The last gear of a servo and its hollow shaft are one part, carrying 1.0 N m at stall and a 10 N side load 25.8 mm above its lower face, which is the datum. It runs on a 5 x 9 x 2.5 bearing from 0 to 2.5 mm, whose inner ring slides on a fixed stub, and in a 6 x 10 x 2.5 bearing from 8.2 to 10.7 mm, whose outer ring is fixed. A steel pinion 11.25 mm away drives it, with 12 teeth of module 0.5 at 20°, shifted outward by 0.3 module, from 0 to 5.2 mm, where a larger gear overhangs, up to 7.2 mm and to within 3.61 mm of the shaft's axis. A splined insert seats at 12.4 mm, with a stem 4.48 mm wide for 4.2 mm and then 4.03 mm over a straight knurl, 9.3 mm long in all; the case's hole is 6.3 mm wide, and 50,000 are made a year.

Centres of 11.25 mm give 33 teeth, 17.2 mm over the tips. The face is 4.7 mm, which keeps 0.5 mm to the gear above. Stall puts 1.0 N m / 8.25 mm = 121 N on the teeth, or 52 MPa over face and module. At about four times that in the root, free-cutting brass holds, and it cuts fast.

The lower bearing's outer ring is pressed into an 8.994 mm recess. An 8 mm relief behind it keeps the inner ring free. The shaft is 5.988 mm at the upper bearing, so it slides in, and a 6.7 mm shoulder at 8.0 mm leaves 0.2 mm of end play.

The bore is 4.5 mm for 4.7 mm from the top, then 4.0 mm. The insert is thus gripped only below the upper bearing, where pressing can't swell the bearing's seat. That seat and the insert's bore are turned in one chucking, so the spline runs true.

The model, in CadQuery:

```python
"""Output gear."""

import math
import cadquery as cq


class Mesh:
    def __init__(self, module, pinion, wheel, shift, face, backlash):
        self.module, self.pinion, self.wheel = module, pinion, wheel
        self.shift, self.face, self.backlash = shift, face, backlash  # the wheel's teeth are thinned by the backlash


class Bearing:
    def __init__(self, bore, outside, width):
        self.bore, self.outside, self.width = bore, outside, width


LEAD_IN = 0.3
MESH_A = Mesh(0.3, 9, 50, 0.35, 1.0, 0.08)  # motor to gear A, at the finest hob's module
MESH_B = Mesh(0.4, 9, 38, 0.35, 1.2, 0.08)  # gear A to gear B
MESH_OUT = Mesh(0.5, 12, 33, 0.3, 4.7, 0.06)  # gear C to the output
PRESSURE_ANGLE = 20
DECK_Z, DECK_T = 22.6, 1.2
BUSH_L = 1.8
FACE_GAP = 0.5
BREAK, MOUTH, NOSE_R = 0.1, 0.15, 0.2  # edge break, lead-in of small bores, and inside radius of turned pieces
GEAR_A_Z = DECK_Z - DECK_T + BUSH_L + MESH_A.face + BREAK  # each gear's height is that of its pinion's shoulder
OUTPUT_Z = GEAR_A_Z + MESH_B.face + 2 * FACE_GAP
UPPER, LOWER = Bearing(6, 10, 2.5), Bearing(5, 9, 2.5)  # open MR106 and MR95
UPPER_Z, OUTPUT_PLAY = 34.7, 0.2
BEARING_PRESS = 0.006
SHAFT_SLIP = 0.012
SHOULDER_D = 6.7
RELIEF = 0.4
RELIEF_D = 8
SPLINE_D = 5.9
SPLINE_Z = 38.9
STEM_PILOT = 4.5
STEM_D = 4
PILOT_BORE_L = 4.7


def tip_diameter(module, teeth, shift):
    return module * (teeth + 2 + 2 * shift)


def wheel_d(mesh):
    return tip_diameter(mesh.module, mesh.wheel, -mesh.shift)


def tooth_gaps(module, teeth, shift, backlash, tip, face):
    """The gaps between involute teeth, cut a little past the tip circle; a tooth points along +x."""
    pressure = math.radians(PRESSURE_ANGLE)
    base, root, out = module * teeth / 2 * math.cos(pressure), module * (teeth / 2 - 1.25 + shift), tip / 2 + 0.05 * module
    thick = module * (math.pi / 2 + 2 * shift * math.tan(pressure)) - backlash

    def flank(radius, side):
        roll = math.acos(min(base / radius, 1))
        half = math.pi / teeth - thick / (module * teeth) - (math.tan(pressure) - pressure) + (math.tan(roll) - roll)
        return radius * math.cos(half), side * radius * math.sin(half)

    foot = root + module / 5  # below it the root is round
    radii = [base + (out - base) * share for share in (0, 0.08, 0.25, 0.55, 1)]
    gap = (
        cq.Workplane("XY")
        .moveTo(*flank(foot, -1))
        .lineTo(*flank(base, -1))
        .spline([flank(radius, -1) for radius in radii[1:]], includeCurrent=True)
        .threePointArc((out, 0), flank(out, 1))
        .spline([flank(radius, 1) for radius in radii[-2::-1]], includeCurrent=True)
        .lineTo(*flank(foot, 1))
        .threePointArc((root, 0), flank(foot, -1))
        .close()
        .extrude(face)
        .val()
    )
    return cq.Workplane("XY").polarArray(0, 180 / teeth, 360, teeth).eachpoint(lambda loc: gap.moved(loc), True)


def wheel_gaps(mesh):
    return tooth_gaps(mesh.module, mesh.wheel, -mesh.shift, mesh.backlash, wheel_d(mesh), mesh.face)


top, shoulder, seat_end, floor = SPLINE_Z - OUTPUT_Z, UPPER_Z - OUTPUT_PLAY - OUTPUT_Z, UPPER_Z - OUTPUT_Z + UPPER.width, LOWER.width + RELIEF
tip, recess, seat, collar = wheel_d(MESH_OUT) / 2, (LOWER.outside - BEARING_PRESS) / 2, (UPPER.bore - SHAFT_SLIP) / 2, SPLINE_D / 2
bore, pilot = STEM_D / 2, STEM_PILOT / 2
gear = (
    cq.Workplane("XZ")
    .polyline([(bore, floor), (RELIEF_D / 2, floor), (RELIEF_D / 2, LOWER.width), (recess, LOWER.width), (recess, LEAD_IN), (recess + LEAD_IN, 0),
               (tip - BREAK, 0), (tip, BREAK), (tip, MESH_OUT.face - BREAK), (tip - BREAK, MESH_OUT.face), (SHOULDER_D / 2, MESH_OUT.face),
               (SHOULDER_D / 2, shoulder), (seat, shoulder), (seat, seat_end), (collar, seat_end + LEAD_IN), (collar, top - BREAK), (collar - BREAK, top),
               (pilot + MOUTH, top), (pilot, top - MOUTH), (pilot, top - PILOT_BORE_L), (bore, top - PILOT_BORE_L - (pilot - bore))])
    .close()
    .revolve(360, (0, 0, 0), (0, 1, 0))
    .edges("%CIRCLE")
    .filter(lambda edge: abs(edge.Center().z - MESH_OUT.face) < 1e-3 and abs(edge.radius() - SHOULDER_D / 2) < 1e-3)
    .fillet(NOSE_R)
    .cut(wheel_gaps(MESH_OUT))
)

result = gear
```
